A link is needed between a crank wheel and a rocker that swings a patient's leg. It joins two parallel 15 mm pins, 105 mm apart. Each pin runs in a dry-lined bush, 17 mm outside and 8 mm long, pressed into the link, and offers 8.4 mm of journal between its shoulder and its clip. The link works at up to 18 cycles a minute behind a closed cover, near greased gears. If the patient puts full weight on one heel, it carries 8 kN, and it must stand that in push as well as pull. The yearly quantity is 600.

With both pins parallel and the force in line, a flat bar with two eyes is enough. I cut it from 8 mm S355 plate, which matches the bushes' length and leaves 0.4 mm of end play on the pins.

The eyes have a 15 mm radius round a 17 mm bore. At 8 kN the section beside the bore sees 8000 / (2 × 6.5 × 8) = 77 MPa. The 18 mm waist sees 8000 / (18 × 8) = 56 MPa, and 10 mm fillets lead it into the eyes. In push, the waist would yield at 144 × 355 = 51 kN, long before the 105 mm length buckles.

The laser gives the outline, but not a bore fit for a pressed bush. Both eyes are therefore reamed in one jig, which also holds the 105 mm between centres.

The model, in CadQuery:

```python
"""Coupler."""

import cadquery as cq

COUPLER = 105
COUPLER_PIN_D = 15
LINED_WALL = 1
COUPLER_T = 8
LINK_R = 15
COUPLER_W = 18

COUPLER_BORE = COUPLER_PIN_D + 2 * LINED_WALL
t = COUPLER_T
centres = [(0, 0), (COUPLER, 0)]

link = (
    cq.Workplane("XY")
    .box(COUPLER, COUPLER_W, t, centered=(False, True, True))
    .pushPoints(centres)
    .circle(LINK_R)
    .extrude(t / 2, both=True)
    .edges("|Z")
    .filter(lambda e: abs(abs(e.Center().y) - COUPLER_W / 2) < 0.01)
    .fillet(10)
    .faces(">Z")
    .workplane(origin=(0, 0, 0))
    .pushPoints(centres)
    .hole(COUPLER_BORE)
)

result = link
```
